Grip on smooth indoor floors and printed track sheets is this part's job, on the driven wheels of a 0.4 kg robot car. It goes by hand, without glue, onto a plastic rim 59.5 mm across and 8 mm wide, which has a rib 0.4 mm high and 2 mm wide round its middle. The axle runs 36.5 mm over the floor. The gearbox face lies 7.5 mm inward of the rim's middle plane. Each wheel carries up to 9 N and is driven with up to 0.08 N m, which must not turn the tyre on its rim. Yearly need: 6,000.

Natural rubber grips smooth floors well, and a simple two-part compression mould, split at the middle plane, suits a plain ring.

The bore is 58.2 mm, so the ring is stretched by 2.2 % on the rim. With rubber of about 2 MPa modulus, the 5.9 x 8 mm section pulls with 2.1 N, which presses on the rim with 2π x 2.1 = 13.2 N in all. At a friction of 0.5 that holds 6.6 N, against 0.08 / 0.030 = 2.7 N from the drive, and the rib bites in besides. Chamfers of 0.75 mm open the bore's edges to 59.7 mm, so the tyre starts over the rim easily.

Outside it measures 71.8 mm as moulded. The stretch on the rim carries the tread out by about 0.6 mm, to 73 mm across, twice the axle height; a tyre moulded at 73 mm would run the axle at 37.1 mm instead of 36.5 mm. The tread has 32 rounded cross ribs, 0.9 mm high; between two of them the axle drops only 0.17 mm. They keep full height over the inner 5 mm of width and fall to 0.3 mm at the outer face.

The part in FreeCAD (millimetres):

```python
"""Tyre."""

import math
import FreeCAD as App
import Part
from FreeCAD import Vector

tyre_d, tyre_w = 71.8, 8  # as moulded; the stretch on the rim brings the outside to 73
rib_count, rib_r, rib_h, rib_blend_r = 32, 2, 0.9, 2.5
rib_run_out, rib_end_h = 3.5, 0.3  # the ribs fall away toward the outer face
rim_d = 59.5
tyre_stretch = 1.3

bore, crown, side = (rim_d - tyre_stretch) / 2, tyre_d / 2, tyre_w / 2
valley = crown - rib_h
origin, axis = Vector(0, 0, 0), Vector(0, 0, 1)
pitch = 360 / rib_count


def polar(r, angle):
    return Vector(r * math.cos(angle), r * math.sin(angle), 0)


def flipped(p):
    return Vector(p.x, -p.y, p.z)


# One rib on +x: the blend arcs touch both the valley circle and the rib circle
rib_centre = crown - rib_r
blend_centre = valley + rib_blend_r
blend_angle = math.acos(
    (blend_centre**2 + rib_centre**2 - (rib_r + rib_blend_r)**2) / (2 * blend_centre * rib_centre)
)
centre = polar(blend_centre, blend_angle)
on_valley = polar(valley, blend_angle)
on_rib = Vector(rib_centre, 0, 0) + (centre - Vector(rib_centre, 0, 0)) * (rib_r / (rib_r + rib_blend_r))
toward_mid = (on_valley - centre) + (on_rib - centre)
on_blend = centre + toward_mid * (rib_blend_r / toward_mid.Length)

half_pitch = math.radians(pitch / 2)
rib = [
    Part.Arc(flipped(on_valley), flipped(on_blend), flipped(on_rib)).toShape(),
    Part.Arc(flipped(on_rib), Vector(crown, 0, 0), on_rib).toShape(),
    Part.Arc(on_rib, on_blend, on_valley).toShape(),
    Part.Arc(on_valley, polar(valley, half_pitch), polar(valley, 2 * half_pitch - blend_angle)).toShape(),
]
edges = [e.rotated(origin, axis, i * pitch) for i in range(rib_count) for e in rib]
tread = Part.Face(Part.Wire(edges))
tread.translate(Vector(0, 0, -side))
tyre = tread.extrude(Vector(0, 0, tyre_w))

bevel = tyre_stretch / 2 + 0.1
section = Part.Face(Part.makePolygon([
    Vector(bore + bevel, 0, -side),
    Vector(crown + 0.1, 0, -side),
    Vector(crown + 0.1, 0, side - rib_run_out),
    Vector(valley + rib_end_h, 0, side),
    Vector(bore + bevel, 0, side),
    Vector(bore, 0, side - bevel),
    Vector(bore, 0, -side + bevel),
    Vector(bore + bevel, 0, -side),
]))
# The seam of the revolved body lies in a valley, so that it splits no rib
section.rotate(origin, axis, pitch / 2)
tyre = tyre.common(section.revolve(origin, axis, 360))

result = tyre
Part.show(result)
```
